- Closes the underside of a small sealed servo and takes heat from its circuit board. 3,000 a year.
- Heights are from the outer face of the base, positions from its centre.
- The section above is 40 x 20, corners R2, and meets this part at 12.1. Its round-ended lip, 37.68 x 17.68, reaches down 1; an O-ring of 0.5 cord lies round the lip and wants 0.1 of squeeze.
- Four M2 screws on 35.5 x 15.4 come down to height 5 and pull 625 N each.
- The board, 37.2 x 17.2 with round ends, has its underside at 1.8. A soft pad 1 thick goes below it and wants 20 % squeeze.
- A rubber grommet sits in one end wall, under the seam. Its neck is 7 wide, reaches 3.6 below the seam, and wants 0.2 of squeeze a side.
- The servo's metal body, below its mounting ears, must pass an opening of 40.5 x 20.5.
- Rain, mud, hosing.

The part has to seal, hold four threads and conduct heat, so it is milled from 6061-T6 and anodised. Its outside carries on the 40 x 20 body, 12.1 high.

The pad fixes the floor: 1 thick less 20 % is 0.8, and the board is at 1.8, so the floor is 1 thick. The room is a round-ended slot of 37.8 x 17.8, which clears the lip by 0.06 a side and suits a large cutter. Round its mouth runs a rebate 0.4 deep, which squeezes the 0.5 cord.

The screw holes are opened to 2.2 for the first 3.8, so the thread starts well below the thin edge beside the rebate. That leaves 3.3 of engagement: 625 N over half of pi x 2 x 3.3 is 60 MPa in shear, which the alloy bears. The thread runs on 0.8 past the screw's end.

The grommet's notch is 6.6 wide and 3.4 deep, open at the seam, so the lead drops in already threaded.

The part in CadQuery (millimetres):

```python
"""Bottom case."""

import math
import cadquery as cq

LENGTH, WIDTH, CORNER_R = 40, 20, 2
LOWER_SEAM = 12.1
OUTPUT_X = -10
SCREW_PITCH = (35.5, 15.4)
BASE_CHAMFER = 0.4
SEAM_CHAMFER = 0.1
M2 = (2, 0.4, 2.2)
DRILL_POINT = 140
CAVITY_R = 8.9
REBATE_R = 9.5
REBATE_DEPTH = 0.4
FLOOR_Z = 1
CASE_RELIEF, CASE_THREAD, CASE_DRILL = 3.8, 7.9, 9.2  # depths of the screw holes
NOTCH_W, NOTCH_Z, NOTCH_R = 6.6, 8.7, 1
SCREWS = [(sx * SCREW_PITCH[0] / 2, sy * SCREW_PITCH[1] / 2) for sx, sy in ((-1, -1), (1, -1), (1, 1), (-1, 1))]


def tapped(thread, top, length, depth):
    """A blind tapped hole down from top, with its tap drill and the drill's point."""
    r, core_r = thread[0] / 2, (thread[0] - thread[1]) / 2
    point = core_r / math.tan(math.radians(DRILL_POINT / 2))
    return (
        cq.Workplane("XZ")
        .polyline([
            (0, top),
            (r, top),
            (r, top - length),
            (core_r, top - length),
            (core_r, top - depth),
            (0, top - depth - point),
        ])
        .close()
        .revolve(360, (0, 0), (0, 1))
    )


def stadium(r, low, high):
    """The round-ended shape of the room and its rebate: ends of radius r, centred at OUTPUT_X and -OUTPUT_X."""
    return cq.Workplane("XY", origin=(0, 0, low)).slot2D(-2 * OUTPUT_X + 2 * r, 2 * r).extrude(high - low)


case = (
    cq.Workplane("XY")
    .rect(LENGTH, WIDTH)
    .extrude(LOWER_SEAM)
    .edges("|Z")
    .fillet(CORNER_R)
    .faces("<Z")
    .edges()
    .chamfer(BASE_CHAMFER)
    .faces(">Z")
    .edges()
    .chamfer(SEAM_CHAMFER)
)
case = case.cut(stadium(CAVITY_R, FLOOR_Z, LOWER_SEAM))
case = case.cut(stadium(REBATE_R, LOWER_SEAM - REBATE_DEPTH, LOWER_SEAM))

# notch for the grommet
notch = (
    cq.Workplane("YZ", origin=(-LENGTH / 2, 0, LOWER_SEAM))
    .rect(NOTCH_W, 2 * (LOWER_SEAM - NOTCH_Z))
    .extrude(LENGTH / 2 + OUTPUT_X)
    .edges("|X")
    .fillet(NOTCH_R)
)
case = case.cut(notch)

screw_hole = tapped(M2, LOWER_SEAM, CASE_THREAD, CASE_DRILL)
for x, y in SCREWS:
    case = case.cut(screw_hole.translate((x, y, 0)))

relief = (
    cq.Workplane("XY", origin=(0, 0, LOWER_SEAM))
    .pushPoints(SCREWS)
    .circle(M2[2] / 2)
    .extrude(-CASE_RELIEF)
)
result = case.cut(relief)
```
